This part joins a robot's head to the top of its mast, and holds a microphone beside the neck.

Datum: the neck's axis; x to the robot's left, y to the rear.

- Mast: two uprights of 30 x 30 mm with M8 threads in their ends, at x ±35, y +10 mm.
- Neck: a foot ring 120 mm across, with M4 threads at (0, +47) and (±40.7, -23.5) mm, screwed from below after the mast screws are in.
- Microphone clip: M5 thread at (+92, +22) mm, screwed from below; 0.1 kg.
- Chest opening round it: some 134 mm across, 128 mm between its front and rear seams, with a 24 mm wide notch toward the microphone.
- Load: a level push of 72 N, 161 mm above the mast's top.
- Quantity: five a year.

All the interfaces lie in one plane, so the part stays flat: a disc of 120 mm, matching the neck's foot, with an ear 22 mm wide that reaches out through the notch to the microphone. No bend and no weld.

The push makes 72 × 0.161 = 11.6 N m. Across the line of the mast screws some 100 mm of width remains between the 9 mm holes. At 6 mm thick that gives about 19 MPa, so strength is no issue.

I cut it by laser from 6061 plate. The small holes for M4 and M5 are drilled afterwards, since they are smaller than the plate is thick and a laser would leave them rough and tapered. The neck screws miss the uprights, so a key reaches them from below. The ear's edge can be seen, so the plate is tumbled and anodised black.

CAD program (OpenSCAD, mm):

```openscad
// Neck plate. Round, about the neck's axis, with an ear for the microphone.

$fn = 192;

// clearance holes, ISO 273
CLEAR_M4 = 4.5;
CLEAR_M5 = 5.5;
CLEAR_M8 = 9;

HEAD_Y = 40;
NECK_D = 120;
NECK_SCREW_R = 47;
MIC_X = 92;
MIC_Y = 62;
MAST_X = 35;
MAST_Y = 50;
NECK_PLATE_T = 6;
EAR_W = 22;
EAR_R = 6;

NECK_SCREWS = [for (a = [90, 210, 330]) NECK_SCREW_R * [cos(a), sin(a)]];


// A sketch of round holes.
module holes(places, d) {
    for (p = places)
        translate(p)
            circle(d = d);
}

module ear() {
    translate([0, MIC_Y - HEAD_Y - EAR_W / 2])
        offset(r = EAR_R)
            offset(delta = -EAR_R)
                square([MIC_X + EAR_W / 2, EAR_W]);
}

module plate() {
    linear_extrude(height = NECK_PLATE_T)
        difference() {
            union() {
                circle(d = NECK_D);
                ear();
            }
            holes([for (side = [1, -1]) [side * MAST_X, MAST_Y - HEAD_Y]], CLEAR_M8);
            holes(NECK_SCREWS, CLEAR_M4);
            holes([[MIC_X, MIC_Y - HEAD_Y]], CLEAR_M5);
        }
}

plate();
```
